A pivoted catch is needed to hold a rim lock's deadbolt; it turns on a 7 mm post, and the key's axis lies 27.5 mm from the post, level with it toward the forend. Its free end drops into notches of the bolt's 2.5 mm plate, which lie between 38.5 and 43.5 mm from the pivot on a line 30° above level (to 43.95 mm in the two that hold the bolt half and fully out), and must lift clear of a land 23 mm above the pivot without touching an edge at 28.5 mm. The cam's tooth, sweeping a 13.5 mm radius, does the lifting, and a spring of 1 mm wire hooks in 14 mm out on that line. Beyond the plate, a space from 0.3 to 3.2 mm is free for the catch's body. Pressure on the bolt loads it with 1.15 kN toward the pivot; 50,000 a year, greased.

The body must be flat, but its end has to reach sideways through the bolt's plate. Pressing and sintering gives both levels in one piece, so it is sintered steel, hardened to 36 HRC and blackened. The body is 2.5 mm thick and its eye is 7.3 mm.

The stump is 4.5 x 2 mm, centred 41 mm out and in line with the pivot, so pressure doesn't turn the catch. It is 4 mm high and passes right through the plate. At its root the load gives 1,155 N x 1.65 mm / 6.75 mm³ = 280 MPa, which is to be tested.

A lift of 8.5° carries the stump over the land with about 0.45 mm to spare. The belly is a 13.5 mm arc that becomes concentric with the tooth's path at that lift, so the tooth holds the catch up without raising it further. The arc is short, so the stump is down again before the next notch arrives. A 5 x 2 mm slot takes the spring's hook.

The model, in OpenSCAD:

```openscad
// Tumbler.

$fn = 96;
eps = 0.01;

POST_PLAY = 0.15;
TOOTH_REACH = 13.5;
PIVOT_POST = [-27.5, 0];
PIVOT_D = 7;
TUMBLER_T = 2.5;
TUMBLER_EYE = 6.5;
TUMBLER_BACK = 9;
HOOK_SLOT = [5, 2];
// the belly holds the tumbler up between these angles of the tooth
BELLY_FRONT = 22;
BELLY_REAR = 21;
RAMP_ANGLE = 18;
RAMP_L = 7.5;
STUMP_REACH = 41;
STUMP_W = 4.5;
STUMP_T = 2;
STUMP_H = 4;
STUMP_SLANT = 30;
LIFT = 8.5;
STUMP_FILLET = 0.3;
COIL_R = 4.5;
COIL_WIRE = 1;
HOOK_LEG = 11;
HOOK_HEADING = 50;

function polar(radius, angle) = radius * [cos(angle), sin(angle)];

function unit(v) = v / norm(v);

// points of the arc that rounds corner p between its neighbours a and b
function corner_arc(a, p, b, radius, steps = 24) =
    radius == 0 ? [p] :
    let (
        u = unit(a - p),
        v = unit(b - p),
        half = acos(u * v) / 2,
        centre = p + unit(u + v) * radius / sin(half),
        from = p + u * radius / tan(half) - centre,
        start = atan2(from.y, from.x),
        sweep = sign(cross(p - a, b - p)) * (180 - 2 * half)
    )
    [for (i = [0 : steps]) centre + polar(radius, start + sweep * i / steps)];

// corners are (x, y, radius)
module rounded_polygon(corners) {
    n = len(corners);
    points = [for (c = corners) [c.x, c.y]];
    polygon([
        for (i = [0 : n - 1])
            each corner_arc(points[(i + n - 1) % n], points[i], points[(i + 1) % n], corners[i][2])
    ]);
}

// About its pivot, x toward the stump. The belly is short, so that the stump is down on the bolt's plate before a notch arrives.
module tumbler_plate() {
    belly = polar(-PIVOT_POST.x, -STUMP_SLANT - LIFT);
    upright = 90 - STUMP_SLANT - LIFT;
    tip = STUMP_REACH + STUMP_W / 2 + 1.5;
    nose = belly + polar(TOOTH_REACH, upright - BELLY_FRONT);
    heel = belly + polar(TOOTH_REACH, upright + BELLY_REAR);
    ramp = heel + polar(RAMP_L, upright + BELLY_REAR + 90 - RAMP_ANGLE);

    // corners (x, y, radius), from the nose round to the heel
    corners = [
        [nose.x, nose.y, 0],
        [tip, -2.5, 3],
        [tip, 2.3, 2.5],
        [22, TUMBLER_BACK, 20],
        [-TUMBLER_EYE, TUMBLER_EYE, 6],
        [-TUMBLER_EYE, -TUMBLER_EYE, 6.4],
        [7, -TUMBLER_EYE, 5],
        [ramp.x, ramp.y, 1.5],
        [heel.x, heel.y, 0],
    ];

    difference() {
        linear_extrude(TUMBLER_T)
            // rounds the nose and the heel, where the belly ends
            offset(r = 1) offset(delta = -1)
                difference() {
                    rounded_polygon(corners);
                    translate(belly) circle(TOOTH_REACH, $fn = 360);
                }

        // pivot hole
        translate([0, 0, -eps])
            cylinder(h = TUMBLER_T + 2 * eps, r = PIVOT_D / 2 + POST_PLAY);

        // for the spring's hook
        rotate(HOOK_HEADING - STUMP_SLANT)
            translate([HOOK_LEG + 1, -COIL_R + (HOOK_SLOT[1] - COIL_WIRE) / 2, -eps])
                linear_extrude(TUMBLER_T + 2 * eps)
                    hull()
                        for (side = [-1, 1])
                            translate([side * (HOOK_SLOT[0] - HOOK_SLOT[1]) / 2, 0])
                                circle(d = HOOK_SLOT[1]);
    }
}

// the stump's section, widened all round by grow, up to a height above the plate
module stump_bar(height, grow = 0) {
    translate([STUMP_REACH, 0, TUMBLER_T - eps])
        linear_extrude(height + eps)
            offset(r = STUMP_FILLET + grow)
                square([STUMP_W - 2 * STUMP_FILLET, STUMP_T - 2 * STUMP_FILLET], center = true);
}

// In line with the pivot, so that end pressure on the bolt doesn't lift the tumbler.
module stump() {
    stump_bar(STUMP_H);

    // the stump's foot is filleted into the plate
    step = 7.5;
    for (i = [0 : 90 / step - 1])
        hull()
            for (angle = [i * step, (i + 1) * step])
                stump_bar(STUMP_FILLET * (1 - cos(angle)), STUMP_FILLET * (1 - sin(angle)));
}

module tumbler() {
    union() {
        tumbler_plate();
        stump();
    }
}

tumbler();
```
